- Carries one shoulder of a three-arm delta robot: reducer, motor and arm hang from it.
- Datum: shoulder axis, in the reducer's seat plane; x outward, y up, z toward the arm, mm.
- Carrier above, at y 96: M6 screws at x -16 and 24, 5 mm dowels at x -3 and 11, all at z -4.
- Reducer: 70 across, 11 thick behind the seat, twelve M3 screws on a 64 circle reaching 5 past the seat. A motor adapter of 69.99 follows it and must share its centre.
- Arm: a 50 mm boss comes through to the reducer. The arm sweeps from z 8 on.
- Home sensor on the front: M3 at x 0, y 51 and 65.
- Stop pin, 6 mm, standing 8 out in front at (-7,-42).
- Lead clip below, on one of the three: M3 at x -30, z -8.
- Peak torque 9 N m.
- 360 a year.

Reducer and motor must share one centre, so a single 70.02 mm bore, 14 mm deep, takes both. The reducer fills 11 mm of it and the adapter's rim the last 3 mm. The screw circle is made in the same set-up.

The plate is milled from a 6061 block, 20 mm thick. A 6 mm web in front of the seat carries the M3 threads and ends 2 mm short of the arm. Its 52 mm opening clears the arm's boss by 1 mm all round.

The top edge takes the M6 screws at mid-thickness, with 7 mm of metal on either side. The peak torque alone puts a couple of 9 / 0.04 = 225 N on them. Two pressed dowels between them set the position.

The stop pin sits 12 mm deep, beside the bore, with 4.6 mm of wall left. All three plates get the clip's thread, so they stay alike.

CAD program (build123d, mm):

```python
"""Shoulder plate. Origin on the shoulder axis, in the face toward the arm; the motor is on the -z side."""

import math
from build123d import *

PITCH = {2: 0.4, 2.5: 0.45, 3: 0.5, 4: 0.7, 5: 0.8, 6: 1, 8: 1.25}  # ISO 261 coarse
TAP_DRILL = {2: 1.6, 2.5: 2.05, 3: 2.5, 4: 3.3, 5: 4.2, 6: 5, 8: 6.8}
THREAD_DEPTH = {3: 10, 4: 11, 5: 12, 6: 15, 8: 18}  # blind threads in aluminium
PRESS = -0.02  # on the bore of a pressed pin
SLIP = 0.02  # on the bore that takes reducer and motor adapter
LEAD_IN = 0.5
X, Y, Z = Vector(1, 0, 0), Vector(0, 1, 0), Vector(0, 0, 1)
BASE_T = 30
POST_H = 490
Z_TOP = BASE_T + POST_H
POST_DOWEL, PLATE_DOWEL = (6, 20), (5, 16)  # ISO 2338: diameter, length
DOWEL_OUT = 8
SHOULDER_Z = 412
CARRIER_T = 12
PLATE_T = 20
PLATE_BACK = 50
PLATE_NOSE = 43
PLATE_NECK = 33
PLATE_LEDGE = 56
PLATE_DROP = 50
PLATE_CHAMFER = 33
PLATE_ROUND = 15
PLATE_TOP = Z_TOP - CARRIER_T - SHOULDER_Z
PLATE_SCREWS = (-16, 24)
PLATE_DOWELS = (-3, 11)
PLATE_BORE = 52
PLATE_WEB = 6
CLIP_AT = (-30, -14)
SENSOR_SCREWS = (51, 65)
STOP_PIN = (-7, -42)
REDUCER_D = 70
REDUCER_PCD = 64
REDUCER_SCREWS = 12
UP = (Align.CENTER, Align.CENTER, Align.MIN)


def polar(radius, degrees):
    return radius * math.cos(math.radians(degrees)), radius * math.sin(math.radians(degrees))


def circle_of(diameter, count):
    """A bolt circle that straddles the axes."""
    return [polar(diameter / 2, 360 * (k + 0.5) / count) for k in range(count)]


def level(points, z):
    return [(x, y, z) for x, y in points]


REDUCER_BOLTS = circle_of(REDUCER_PCD, REDUCER_SCREWS)


def pegs(points, way, d, length, mode=Mode.ADD):
    with Locations(*(Plane(p, z_dir=way) for p in points)):
        Cylinder(d / 2, length, align=UP, mode=mode)


def holes(points, way, d, depth):
    pegs(points, way, d, depth, Mode.SUBTRACT)


def tapped(points, way, m, depth=None):
    """Blind thread; the tap drill goes three pitches further."""
    depth = depth or THREAD_DEPTH[m]
    holes(points, way, m, depth)
    holes(points, way, TAP_DRILL[m], depth + 3 * PITCH[m])


def lead_in(points, way, d, size=LEAD_IN):
    """A 90 degree countersink at the mouth of a bore."""
    with Locations(*(Plane(p, z_dir=way) for p in points)):
        Cone(d / 2 + size, d / 2, size, align=UP, mode=Mode.SUBTRACT)


def dowel_seats(points, way, dowel):
    """The dowel is pressed in to the floor."""
    holes(points, way, dowel[0] + PRESS, dowel[1] - DOWEL_OUT)


def outline(*corners):
    """A polygon; a third number rounds that corner."""
    with BuildSketch() as sketch:
        area = sum(a[0] * b[1] - b[0] * a[1] for a, b in zip(corners, corners[1:] + corners[:1]))
        Polygon(*(c[:2] for c in (corners if area > 0 else corners[::-1])), align=None)
        for corner in (c for c in corners if len(c) > 2 and c[2]):
            fillet(sketch.vertices().sort_by_distance((*corner[:2], 0))[0], corner[2])
    return sketch.sketch


def prism(sketch, axis, start, end, mode=Mode.ADD):
    """Extrudes a sketch along X (drawn in y, z), Y (drawn in x, z) or Z (drawn in x, y)."""
    plane = Plane.YZ if axis == X else Plane.XZ if axis == Y else Plane.XY
    extrude(Pos(axis * start) * (plane * sketch), amount=end - start, dir=axis, mode=mode)


with BuildPart() as plate:
    prism(outline((-PLATE_BACK, PLATE_TOP), (-PLATE_BACK, -PLATE_DROP), (PLATE_NOSE - PLATE_CHAMFER, -PLATE_DROP, PLATE_ROUND), (PLATE_NOSE, PLATE_CHAMFER - PLATE_DROP, PLATE_ROUND),
                  (PLATE_NOSE, PLATE_LEDGE, 2), (PLATE_NECK, PLATE_LEDGE, 6.5), (PLATE_NECK, PLATE_TOP)), Z, -PLATE_T, 0)
    holes([(0, 0, 0)], -Z, PLATE_BORE, PLATE_T)
    holes([(0, 0, -PLATE_T)], Z, REDUCER_D + SLIP, PLATE_T - PLATE_WEB)
    lead_in([(0, 0, -PLATE_T)], Z, REDUCER_D + SLIP)
    holes(level(REDUCER_BOLTS, 0), -Z, 3, PLATE_WEB)
    tapped([(0, y, 0) for y in SENSOR_SCREWS], -Z, 3)
    tapped([(CLIP_AT[0], -PLATE_DROP, CLIP_AT[1])], Y, 3)
    dowel_seats([(*STOP_PIN, 0)], -Z, POST_DOWEL)
    tapped([(x, PLATE_TOP, -PLATE_T / 2) for x in PLATE_SCREWS], -Y, 6)
    dowel_seats([(x, PLATE_TOP, -PLATE_T / 2) for x in PLATE_DOWELS], -Y, PLATE_DOWEL)

result = plate.part
```
